A palletiser's gripper hangs on a mounting plate, which six screws clamp under the wrist's tool flange. The screws carry the load but have play. Design what puts the plate on the wrist's axis.

- Tool flange: a round recess in its underside, 80 mm across and 8 deep.
- Mounting plate: aluminium, 20 mm thick, with a plain 70 mm through-bore. It must lie flat on the flange.
- A 10 mm air hose and an 8 mm cable pass down the middle and twist by half a turn each way.
- The piece stays in the plate when the gripper comes off.
- 40 a year, indoors.

The bore and the recess differ in diameter, so the piece is a stepped ring, turned from 6061.

Its body is 70.08 mm across and 20 long. That is 0.08 over the bore, so it presses in and stays there when the gripper is taken down. If the ring took all of that squeeze, the stress at its bore would be about 105 MPa, which 6061-T6 bears.

The rim above is 79.96 mm across, which leaves 0.04 in the recess. It stands 5 mm high, so 3 mm remain free at the bottom and the plate still lies flat on the flange. The step under the rim sets the pressing depth.

A 56 mm bore leaves the hose and cable room to twist. Its edges are chamfered, 3 mm at the bottom where they fan out and 1 mm at the top.

The model, in CadQuery:

```python
"""Centring ring. Pressed into the mounting plate; its rim enters the tool flange's recess."""

import cadquery as cq

LEAD = 0.5
SLIP = 0.04  # taken off a spigot that slides into its seat
FLANGE_PILOT = 80
HOSE_BORE = 56
ADAPTER_T = 20
ADAPTER_SPIGOT = 5
ADAPTER_BORE = 70

d = ADAPTER_BORE + 0.08
rim = (
    cq.Workplane("XY")
    .circle((FLANGE_PILOT - SLIP) / 2)
    .extrude(ADAPTER_SPIGOT)
    .faces(">Z")
    .edges()
    .chamfer(LEAD)
)
spigot = (
    cq.Workplane("XY", origin=(0, 0, -ADAPTER_T))
    .circle(d / 2)
    .extrude(ADAPTER_T)
    .faces("<Z")
    .edges()
    .chamfer(LEAD)
    .union(rim)
    .faces(">Z")
    .workplane()
    .hole(HOSE_BORE)
)
spigot = spigot.faces("<Z").edges(cq.selectors.RadiusNthSelector(0)).chamfer(3)
spigot = spigot.faces(">Z").edges(cq.selectors.RadiusNthSelector(0)).chamfer(1)

result = spigot
```
